The water valve of a slide stainer sits inside the left wall, with its hose thread passing out through it. This part ties the valve to the wall.

- Datum: the valve's horizontal axis where it crosses the wall's inner face. The wall is 2 mm mild steel.
- The valve has two lugs with 4.5 mm holes for M4 screws, 17 mm in from the wall, 20 mm above and below the axis. The lugs' front faces lie 15 mm in front of the axis.
- A bulkhead stands 44 mm in front of the axis.
- The wall's rear edge is folded inward, 22 mm behind the axis. This flange reaches 22 mm in from the wall's inner face.
- The valve is changed through the machine's open back.
- Load: 6 bar on the 18 mm inlet, 0.6 × 254 = 153 N along the axis.
- Occasional drips of water.
- 200 a year.

The valve must come off from the back, so its lugs need a face that looks backwards. A simple angle provides it: one leg on the wall, the other standing 26 mm out. It is laser-cut and bent from 3 mm DC01 steel, welded to the wall and powder-coated against drips.

The outstanding leg carries two M4 threads 40 mm apart, 17 mm from the wall. Tapped straight into 3 mm sheet they have about four turns, so no loose nuts have to be held in front of the bracket. The wall's flange hides the screws from straight behind; a ball-ended key, held about 15° aslant, reaches them past its edge.

The hose's thrust acts 16.5 mm behind the middle of this leg and bends it. The leg is 56 mm high; across the two holes 48 mm remain, and the stress is 153 × 16.5 / (48 × 3² / 6) + 153 / 144 = 36 MPa, low for this steel.

The wall leg is 24 mm long and ends 5 mm before the bulkhead.

The model, in OpenSCAD:

```openscad
// Valve bracket.
// x runs from the machine's middle, y back from its front panel, z up from the bench.
// The valve's axis crosses the wall's inner face at [-576, 634, 119].

$fn = 96;

T = 2;  // sheet of the wall
SIDE = 578;
VALVE_X = -515;
VALVE_Y = 634;
VALVE_Z = 119;
MAST_T = 3;

BEND_R = 4;  // inside radius of the bend
WIDTH = 56;
LUG_D = 4;

x = T - SIDE;
y = VALVE_Y - 15;

// Quarter arc about c, from angle a1 to a2
function arc(c, r, a1, a2, n = $fn / 4) =
    [for (i = [0 : n]) let (a = a1 + (a2 - a1) * i / n) c + r * [cos(a), sin(a)]];

module profile() {
    c = [x + MAST_T + BEND_R, y - MAST_T - BEND_R];
    polygon(concat(
        [[x + 26, y]],
        arc(c, BEND_R + MAST_T, 90, 180),
        [[x, y - 24], [x + MAST_T, y - 24]],
        arc(c, BEND_R, 180, 90),
        [[x + 26, y - MAST_T]]
    ));
}

module valve_lug_holes(d, depth = 12) {
    for (s = [-1, 1])
        translate([VALVE_X - 44, VALVE_Y - 11, VALVE_Z + s * 20])
            rotate([90, 0, 0])
                cylinder(d = d, h = depth);
}

difference() {
    translate([0, 0, VALVE_Z - WIDTH / 2])
        linear_extrude(height = WIDTH)
            profile();
    valve_lug_holes(LUG_D);
}
```
